Requirement: a link between the sliding plunger of a robot's leg and its rubber foot, replaceable in the field. It works in sand and among stones, and 16 are made a year.

Datum: z down the leg from the knee axis.

- Plunger: flat end face at z = 165, about 16 mm across, with an M6 thread 10 mm deep. Its 18 mm barrel is round and free to turn in the leg.
- Rubber foot: M6 stud, 15 mm long, whose plate seats at z = 210. The sole is at z = 220.
- Loads: 125 N along the leg, and a 100 N knock sideways at the sole.
- It is tightened with one open spanner while the foot is off.
- Keep it light, since it moves with every step.

The sideways knock decides this part. I turn it from 7075-T6 and hard anodise it against stones and sand.

The upper stud's relief is only 4.6 mm across, too thin to take the knock in bending. A 12 mm shoulder therefore seats on the plunger's face. The 5.5 N m tips the rod about the shoulder's edge, 6 mm from the axis, which pulls the stud with 0.9 kN, or 55 MPa. This holds as long as the joint is tight, so a 15 mm collar has flats, 13 mm across, for a spanner.

That one spanner is not enough: the plunger has nothing to hold it by and turns with the rod. I am asking the plunger's designer for two flats, 16 mm across, from z = 156 to its end face, for a second spanner. The rod's collar starts 3 mm beyond that face, which keeps the two spanners apart.

Even with these flats the brief's need is missed, since it allows one spanner and a plunger that turns freely has to be held by a second tool. The lead engineer has to choose: allow the second spanner, or have the plunger kept from turning in the leg, so that one is enough. The rod isn't made until that is settled, because without either the joint can't be tightened.

Below the collar the rod is 10 mm thick. A 5 mm hole runs 38 mm up from the foot end to save mass, and its first 17 mm are threaded M6 for the foot's 15 mm stud. At the collar the knock bends the rod with 4.6 N m, and the hollow section sees 50 MPa.

CAD program (CadQuery, mm):

```python
"""Foot rod."""

import cadquery as cq

SHIN = 220
LEAD = 0.4  # lead-in chamfer
PLUNGER_END = 165
FOOT_ROD_D, STUD_L, COLLAR_D, COLLAR_FROM, COLLAR_TO, COLLAR_FLATS = 10, 8, 15, 168, 174, 13
FOOT_H = 10
FOOT_M = 6
FOOT_Z = SHIN - FOOT_H


def half_section(profile):
    """The half section of a round piece, from (diameter, z) corners."""
    return cq.Workplane("XZ").polyline([(d / 2, z) for d, z in profile]).close()


def drill(d, depth, z):
    """What the drill takes out downwards from z, with its 118 degree point."""
    return half_section(
        [(0, z), (d, z), (d, z - depth), (0, z - depth - 0.3 * d)]
    ).revolve(360, (0, 0, 0), (0, 1, 0))


RELIEF_W, RELIEF_DEPTH = 2, 0.7  # behind threads of 1 mm pitch
FOOT_ROD_HEAD = [(4.6, PLUNGER_END - STUD_L), (6, PLUNGER_END - STUD_L + 0.7), (6, PLUNGER_END - RELIEF_W),
                 (6 - 2 * RELIEF_DEPTH, PLUNGER_END - RELIEF_W), (6 - 2 * RELIEF_DEPTH, PLUNGER_END), (12, PLUNGER_END),
                 (12, COLLAR_FROM), (COLLAR_D - 1, COLLAR_FROM), (COLLAR_D, COLLAR_FROM + 0.5)]
FOOT_ROD_SHANK = [(COLLAR_D, COLLAR_TO - 0.5), (COLLAR_D - 1, COLLAR_TO), (FOOT_ROD_D, COLLAR_TO),
                  (FOOT_ROD_D, FOOT_Z - LEAD), (FOOT_ROD_D - 2 * LEAD, FOOT_Z)]
FOOT_TAP, FOOT_DRILL = 17, 38  # M6, drilled on to lighten the rod

rod = (
    half_section([(0, PLUNGER_END - STUD_L), *FOOT_ROD_HEAD, *FOOT_ROD_SHANK, (0, FOOT_Z)])
    .revolve(360, (0, 0, 0), (0, 1, 0))
    .intersect(cq.Workplane("XY").box(COLLAR_FLATS, 2 * COLLAR_D, 2 * SHIN))  # spanner flats
    .cut(drill(5, FOOT_DRILL, FOOT_Z))
    .cut(cq.Workplane("XY", origin=(0, 0, FOOT_Z)).circle(FOOT_M / 2).extrude(-FOOT_TAP))
)

result = rod
```
